The stepper that drives a plate stage is to sit outside its warm, dark chamber, with only the lead screw inside. It is carried by the chamber's rear wall, which is your part. Dimensions in mm, x right from the chamber's middle, z up from its floor.

The motor is a NEMA 17: axis at x 164, z 30, pilot 22 across, four M3 threads at 31 × 31, 4.5 deep. Stalled, it pulls with 550 × 2π × 0.6/8 = 260 N. At the end of its travel the stage's bridge, x −138 to 179 and z 13 to 18, stops flat against the wall's inner face.

The room is 366 wide and 78 high, between side walls 8 thick. Floor and deck each have a 1 mm step inside the walls, and M4 screws at x −160, −60 and 168. An M12 cable gland goes at x −174, z 10, and an M4 earth screw at x 128, z 12. Yearly quantity 300.

The wall has to hold a motor square, stop the stage and let no light in. I mill it from 6061-T6, 382 × 80 × 8 mm, and anodise it black.

The motor's face lies on the outside and covers its own 22.1 mm pilot bore. Its screws come from inside, and the lower two lie in the bridge's path. Their heads are therefore sunk 3.5 mm. An M3 head is 3 mm high, so it ends 0.5 mm below the surface and the bridge meets the wall itself. Under each head 4.5 mm of metal remains, for a pull of 260/4 = 65 N. An 8 mm screw then enters the motor by 3.5 mm of its 4.5.

With 8 mm of thickness, the M4 threads in the top and bottom edges keep 2 mm of metal on each side.

The wall stands 1 mm past the room at top and bottom, over the steps of floor and deck, and its ends have 1 mm rebates for the side walls. Light meets a corner at every joint.

The part in OpenSCAD (millimetres):

```openscad
// Rear wall. Here the room's floor lies at z = 106, so z is 106 more than in the brief.
// The wall's inner face is at y = 99, and y runs outward.

$fn = 96;
eps = 0.01;

SIDES = [-1, 1];
M4_PITCH = 0.7;
M3_CLEAR = 3.4;

FLOOR_Z = 98;
FLOOR_T = 8;
DECK_Z = 190;
DECK_T = 6;
STEP = 1;
ROOM_X = 183;
ROOM_BACK = 99;
SIDE_T = 8;
BOX_X = ROOM_X + SIDE_T;
BOX_BACK = ROOM_BACK + SIDE_T;
ROOM_LOW = FLOOR_Z + FLOOR_T;
ROOM_HIGH = DECK_Z - DECK_T;
WALL_LOW = ROOM_LOW - STEP;
WALL_HIGH = ROOM_HIGH + STEP;
WALL_X = [-160, -60, 168];
WALL_TAP = 13;
GLAND = [-174, BOX_BACK, 116];
BOND = [128, BOX_BACK, 118];
CARRIAGE_H = 13;
NEMA17_SCREWS = 31;
PILOT_D = 22;
BRIDGE_T = 5;
BRIDGE_Z = ROOM_LOW + CARRIAGE_H + BRIDGE_T;
Y_SCREW_X = 164;
Y_SCREW_H = 12;
Y_MOTOR = [Y_SCREW_X, BOX_BACK, BRIDGE_Z + Y_SCREW_H];
MOTOR_SEAT = 4.5;  // of wall left under a motor screw's head


// A hole down from the origin.
module drill(d, depth) {
    translate([0, 0, -depth])
        cylinder(d = d, h = depth + eps);
}

// A blind thread, its core drilled three pitches deeper.
module tap(d, depth, pitch) {
    drill(d, depth);
    drill(d - pitch, depth + 3 * pitch);
}

module counterbore(clear, depth, head = 6, above = 30) {
    drill(clear, depth + eps);
    cylinder(d = head, h = above);
}

module wall_threads(y) {
    for (x = WALL_X) {
        translate([x, y, WALL_HIGH])
            tap(4, WALL_TAP, M4_PITCH);
        translate([x, y, WALL_LOW])
            rotate([180, 0, 0])
                tap(4, WALL_TAP, M4_PITCH);
    }
}

module end_wall(inside, outside) {
    height = WALL_HIGH - WALL_LOW;
    difference() {
        translate([-BOX_X, inside, WALL_LOW])
            cube([2 * BOX_X, outside - inside, height]);
        // rebates for the side walls
        for (s = SIDES)
            translate([s > 0 ? ROOM_X : -BOX_X - eps, inside - eps, WALL_LOW - eps])
                cube([SIDE_T + eps, STEP + eps, height + 2 * eps]);
        wall_threads((inside + outside) / 2);
    }
}

// NEMA 17 face, its screws sunk in the other side.
module motor_seat(thickness) {
    translate([0, 0, -eps])
        cylinder(d = PILOT_D + 0.1, h = thickness + 2 * eps);
    for (sx = SIDES, sy = SIDES)
        translate([sx * NEMA17_SCREWS / 2, sy * NEMA17_SCREWS / 2, MOTOR_SEAT])
            counterbore(M3_CLEAR, MOTOR_SEAT);
}


difference() {
    end_wall(ROOM_BACK, BOX_BACK);
    translate(Y_MOTOR)
        rotate([90, 0, 0])
            motor_seat(SIDE_T);
    translate(GLAND)
        rotate([-90, 0, 0])
            drill(12, SIDE_T + eps);
    translate(BOND)
        rotate([-90, 0, 0])
            drill(4, SIDE_T + eps);
}
```
